- Two of these stop a cylinder's tool from turning: 3,000 a year.
- Datum: the floor of the rod's seat in the moving yoke. The seat is 6 H8 and 1.5 mm deep. An M2.5 screw comes through the floor, reaches 6.2 mm into the rod and is tightened to 0.6 N m.
- The rod slides in a 4 mm bush, 10 mm long. With the slide home the bush lies 6.2 to 16.2 mm from the datum; the slide then moves 15 mm away from it. The rod may never leave the bush.
- Behind the bush is a 5 mm hole, blocked 36.5 mm from the datum at home. A 2 mm hexagon key can reach the rod's end through that block.
- A twist of 0.2 N m on the tool puts 8.8 N sideways on each rod.
- Metal dust, dry air.

Stroke and bush set the length. At full stroke the bush ends 31.2 mm from the seat, and at home the way is blocked at 36.5 mm. I choose 34 mm, which keeps 2.8 mm of rod beyond the bush and 2.5 mm of air behind.

The rod is turned from stainless 303 bar. The shank is 3.96 mm, 0.04 mm under the bush. A head, 5.96 mm across and 2 mm long, fills the seat and stands 0.5 mm out of it. Head and shank are ground in one holding, so the shank is true to its seat.

At full stroke the side force acts 19.7 mm from the yoke: 8.8 x 19.7 = 173 N mm. At the head's root, where the M2.5 thread hollows the shank, that makes about 34 MPa, which is little.

A round rod would spin while its screw is tightened, so the free end gets a 2 mm hexagon socket, 2 mm deep, broached over a 2.1 mm hole.

CAD program (build123d, mm):

```python
"""Guide rod. z = 0 is the end of the head, on the floor of its seat in the yoke."""

import math
from build123d import *

RUN_PLAY = 0.04  # off each rod, in its bush
PITCH = {2.5: 0.45, 3: 0.5, 4: 0.7, 5: 0.8, 5.5: 0.5}  # ISO 261: coarse, and the fine M5.5
POINT = math.tan(math.radians(31))  # height of a 118 degree drill point over its radius
LEAD = 0.3
TAP_LEAD = 0.1  # countersink beyond a thread's major diameter
ROD_D = 6
ROD_NOSE_L = 0.4  # a slender lead-in, which leaves the end face broad
ROD_NOSE_D = ROD_D - RUN_PLAY - 2 * ROD_NOSE_L * math.tan(math.radians(20))
GUIDE_D = 4
GUIDE_L = 34
GUIDE_M = 2.5  # tightened to 0.6 N m
GUIDE_THREAD = 7
GUIDE_HEAD_PROUD = 0.5  # its head is as thick as the piston rod, and stands this far out of the yoke
GUIDE_KEY, GUIDE_KEY_L, GUIDE_KEY_DRILL = 2, 2, 2.1  # socket in the free end: a key holds it through the block in the hole behind
YOKE_PILOT = 1.5  # three seats 6 H8 locate the piston rod and the guide rods' heads
GUIDE_HEAD_L = YOKE_PILOT + GUIDE_HEAD_PROUD
DOWN = (Align.CENTER, Align.CENTER, Align.MAX)


def tap_drill(m):
    return round(m - PITCH[m], 2)


def half_section(*points):
    """A closed (radius, height) outline, to be revolved about z."""
    with BuildSketch(Plane.XZ) as half:
        with BuildLine():
            Polyline(*points, close=True)
        make_face()
    return half.sketch


def underside(*spots):
    """Places on z = 0 for holes that go up into the piece."""
    return Locations(*[Location((x, y, 0), (180, 0, 0)) for x, y in spots])


def topside(z, *spots):
    return Locations(*[(x, y, z) for x, y in spots])


def lead_in(d, size=LEAD):
    Cone(d / 2, d / 2 + size, size, align=DOWN, mode=Mode.SUBTRACT)


def blind_hole(d, depth):
    Hole(d / 2, depth)
    with Locations((0, 0, -depth)):
        Cone(0, d / 2, d / 2 * POINT, align=DOWN, mode=Mode.SUBTRACT)


def tapped_hole(m, thread, depth=None):
    Hole(m / 2, thread)
    lead_in(m, TAP_LEAD)
    if depth:
        blind_hole(tap_drill(m), depth)


head, r = (ROD_D - RUN_PLAY) / 2, (GUIDE_D - RUN_PLAY) / 2
with BuildPart() as rod:
    revolve(half_section((0, 0), (ROD_NOSE_D / 2, 0), (head, ROD_NOSE_L), (head, GUIDE_HEAD_L), (r, GUIDE_HEAD_L),
                         (r, GUIDE_L - LEAD), (r - LEAD, GUIDE_L), (0, GUIDE_L)), Axis.Z)
    with underside((0, 0)):
        tapped_hole(GUIDE_M, GUIDE_THREAD, GUIDE_THREAD + 3 * PITCH[GUIDE_M])
    with topside(GUIDE_L, (0, 0)):
        blind_hole(GUIDE_KEY_DRILL, GUIDE_KEY_L + 1)
        lead_in(GUIDE_KEY_DRILL)
    with BuildSketch(Plane.XY.offset(GUIDE_L)):
        RegularPolygon(GUIDE_KEY / 2, 6, major_radius=False)
    extrude(amount=-GUIDE_KEY_L, mode=Mode.SUBTRACT)

result = rod.part
```
